Where the cables of a robot's arms leave its back, six of them lie in half-round grooves of a fixed lower jaw, and this piece closes down on them. Measured from the first of the jaw's two M3 threads, which are 83 mm apart and have 6 mm of thread, the cables lie at 9, 20, 33, 46, 59 and 72 mm, with diameters of 4.5, 9, 9, 8, 9 and 8 mm; the jaw is 30 mm deep along the cables and runs 5 mm past each thread. The window around it ends 11.5 mm above the cables' middle plane; it is cut in a shell whose wall begins at least 21 mm from the jaw's inner end, the one toward the robot's spine. The loops outside weigh about 10 N and swing, the right arm's jaw is the left one's mirror image, and 20 pieces are needed a year, ten for each side.

One form can serve both arms if it is the same front and back: turned round on the spot, it becomes its own mirror image. So the grooves have equal flares at both ends, and the screws stand in the middle of the depth.

The block is 93 × 30 × 10 mm and covers the jaw exactly, with 1.5 mm left to the window above. Two M3 × 16 screws pass 3.4 mm holes; 10 mm of nylon leaves them the 6 mm that the threads offer. Their heads stand 3 mm up, higher than the window's edge, but end 17.75 mm from the jaw's inner end, so the shell stays 3 mm behind them.

Each groove is half of a bore 0.4 mm smaller than its cable. The jacket is squeezed over 20 mm, and the flare of 1.5 mm in radius over the last 5 mm keeps an edge from cutting it as the loops swing.

Sintered nylon is tough, doesn't conduct and needs no mould for these flared grooves. The screws get only 0.3 N·m, since their heads bear on nylon.

The model, in CadQuery:

```python
"""Clamp cap, as it lies on the left arm's jaw: x runs outward from the robot's middle, with the first screw at 6; z = 142 is the cables' middle plane, and y = 0 the middle of the depth."""

import cadquery as cq

LOOM_Z = 142
LOOM = {"hand": (15, 4.5), "wrist": (26, 9), "forearm twist": (39, 9), "arm twist": (52, 8), "elbow": (65, 9), "shoulder roll": (78, 8)}  # x, diameter
CLAMP_X, CLAMP_DEEP, CLAMP_T, CLAMP_BITE, CLAMP_FLARE = (1, 94), 30, 10, 0.4, (1.5, 5)  # it reaches through the back shell, and its grooves end in bell mouths
CLEARANCE = {2.5: 2.9, 3: 3.4, 4: 4.5, 5: 5.5, 6: 6.6, 8: 9}


def clamp_jaw(y, high):
    """Half of the clamp that takes the pull of an arm's cables, with its middle at y."""
    end, (wider, long) = CLAMP_DEEP / 2, CLAMP_FLARE
    jaw = cq.Workplane("XY", origin=(CLAMP_X[0], y, LOOM_Z)).box(
        CLAMP_X[1] - CLAMP_X[0], CLAMP_DEEP, high, centered=(False, True, False)
    )
    for x, d in LOOM.values():
        r = (d - CLAMP_BITE) / 2
        groove = (
            cq.Workplane("XY", origin=(x, y, LOOM_Z))
            .polyline([(0, -end), (r + wider, -end), (r, long - end), (r, end - long), (r + wider, end), (0, end)])
            .close()
            .revolve(360, (0, 0, 0), (0, 1, 0))
        )
        jaw = jaw.cut(groove)
    return jaw


cap = (
    clamp_jaw(0, CLAMP_T)
    .faces(">Z")
    .workplane(origin=(0, 0, 0))
    .pushPoints([(x, 0) for x in (CLAMP_X[0] + 5, CLAMP_X[1] - 5)])
    .hole(CLEARANCE[3])
)

result = cap
```
